Our rover uses bought wheels with pressed steel rims that were never meant to be driven. This part carries the torque from a plastic belt pulley into the rim, up to 37.5 N m either way. It also holds the pulley against the belt's pull, up to 630 N at 33.5 mm from the part's face. Four a year, outdoors.

Take the wheel's axis as datum. The rim is 1.6 mm mild steel, 149.2 mm inside, and may run out by a few tenths. A steel bush with a 25.06 mm seat, entering from the rim's side, centres your part on the wheel's hub while it is joined to the rim.

The pulley lies flat on the other face. It has three lugs, 12 mm square and 3 mm high, on a 62 mm circle. Midway between them, on the same circle, come three 1/4-20 screws that must end in your part. The bush centres the pulley too, so the lugs must not fight it.

The rim is mild steel, so the plate is S235 and can be tacked straight to it. It is laser-cut from 3.175 mm sheet, deeper than the lugs are high, then reamed and tapped in one set-up so that bush and screws share a centre.

Three arms, 66 mm wide, reach the rim from a 92 mm middle. At 37.5 N m the torque puts about 170 N on each arm's weld. The belt's pull adds 210 N in the plate's plane and, with a lever of 35 mm to the middle of the sheet, up to 200 N across it. These don't all peak at the same weld at once, and the worst one carries about 380 N. On a tack 18 mm long and 2 mm deep that is some 11 MPa, so a full disc would add weight for nothing. The arms end on a 148.2 mm circle. The 0.5 mm gap takes up the rim's run-out, so the bush and not the rim sets the centre.

The screws are tapped in line with the arms. The lug slots lie between them, 12.2 mm wide in the driving direction and 13 mm long radially, so the lugs drive without pulling the pulley off centre. The 25 mm bore has a 0.5 mm chamfer on the side where the bush enters.

The part in build123d (millimetres):

```python
"""Torque plate."""

import math
from build123d import *

BIG_D = 6.35
SHEET = 3.175
RIM_SHEET = 1.6
RIM_D = 152.4
TORQUE_WELD_GAP, TORQUE_HUB_D, TORQUE_ARM, TORQUE_CORNER = 0.5, 92, 66, 6  # the gap takes up the rim's run-out
TORQUE_D = RIM_D - 2 * RIM_SHEET - 2 * TORQUE_WELD_GAP
CENTRE_BORE = 25
CENTRE_CHAMFER = 0.5
PRINT_PLAY = 0.2
WHEEL_PCD = 62
LUG = 12
LUG_CORNER = 1
LUG_SLOT_L = 13

with BuildPart() as plate:
    with BuildSketch() as blank:
        with PolarLocations(0, 3):
            Rectangle(TORQUE_D, TORQUE_ARM, align=(Align.MIN, Align.CENTER))
        Circle(TORQUE_HUB_D / 2)
        fillet([v for v in blank.vertices() if abs(math.hypot(v.X, v.Y) - TORQUE_HUB_D / 2) < 0.01], TORQUE_CORNER)
        Circle(TORQUE_D / 2, mode=Mode.INTERSECT)
        with PolarLocations(WHEEL_PCD / 2, 3):  # tapped 1/4-20
            Circle(BIG_D / 2, mode=Mode.SUBTRACT)
        with PolarLocations(WHEEL_PCD / 2, 3, start_angle=60):  # for the pulley's lugs
            RectangleRounded(LUG_SLOT_L, LUG + PRINT_PLAY, LUG_CORNER, mode=Mode.SUBTRACT)
    extrude(amount=SHEET)
    with Locations((0, 0, SHEET)):
        CounterSinkHole(CENTRE_BORE / 2, CENTRE_BORE / 2 + CENTRE_CHAMFER, counter_sink_angle=90)

result = plate.part
```
